Please draw the small shaft that carries a belt drive into a robot's wrist. Measure z along it from the wrist body's side face, outward positive.

It runs in two ball bearings, 8 x 19 x 6, with inner rings at z = −10 to −4 and 11 to 17. The housing between them has a 16 bore. A toothed pulley with an 8 mm keyed bore sits from z = 26.5 to 44.5. A mitre gear, also 8 mm and keyed, has its back at z = −11 and its front at about −26, where the mating gear begins. A 1 mm shim lies between gear and bearing. Both keys are 2 x 2 x 10. The shaft turns at up to 6000 rpm with about 0.5 N·m. Twelve are needed a year.

Torque hardly matters here. Half a newton metre in an 8 mm shaft is about 5 MPa, and under 10 at a keyseat. The bearings and bores set the diameter, and the work lies in the fits.

I turn it from bright C45 bar in a collet, one end at a time, 69 mm long from z = −25 to 44. That all but fills both bores and stops short of the mating gear.

A collar 10.5 across runs from −4 to 11. It spaces the inner rings and carries the end load, and it clears the 16 bore. The journals beside it are 8.004, so the rings press on. Beyond them the ends drop to 7.98, so rings, gear and pulley slide up without scraping.

The keyseats are milled 1.2 deep, centred at z = −18 and 36, both on the same side, so the shaft stays in one clamping.

CAD program (CadQuery, mm):

```python
"""Cross shaft."""

import cadquery as cq

KEY = {8: (2, 0.8), 16: (5, 2), 22: (6, 2.5), 32: (10, 3), 35: (10, 3), 50: (8, 2)}  # DIN 6885: width, height over the shaft
JOURNAL = 0.004  # added to the diameter under a bearing: k5
WRIST_KEY_L = 10
CROSS_BEARING = (8, 19, 6)
CROSS_JOURNAL = (CROSS_BEARING[0] + JOURNAL) / 2
CROSS_SHAFT_OUTSIDE = [(3.5, -25), (3.99, -24.5), (3.99, -11), (CROSS_JOURNAL, -10), (CROSS_JOURNAL, -4), (5.25, -4),
                       (5.25, 11), (CROSS_JOURNAL, 11), (CROSS_JOURNAL, 17), (3.99, 18), (3.99, 43.5), (3.5, 44)]
KEY_SEATS = [(0, z) for z in (-18, 36)]  # on the cross shaft


def turned(points):
    """Revolves (radius, height) points about the Z axis."""
    return cq.Workplane("XZ").polyline(points).close().revolve(360, (0, 0, 0), (0, 1, 0))


shaft_keys = (
    cq.Workplane("YZ", origin=(4 + KEY[8][1] - KEY[8][0], 0, 0))
    .pushPoints(KEY_SEATS)
    .slot2D(WRIST_KEY_L, KEY[8][0], 90)
    .extrude(KEY[8][0])
)

result = turned(
    [(0, CROSS_SHAFT_OUTSIDE[0][1]), *CROSS_SHAFT_OUTSIDE, (0, CROSS_SHAFT_OUTSIDE[-1][1])]
).cut(shaft_keys)
```
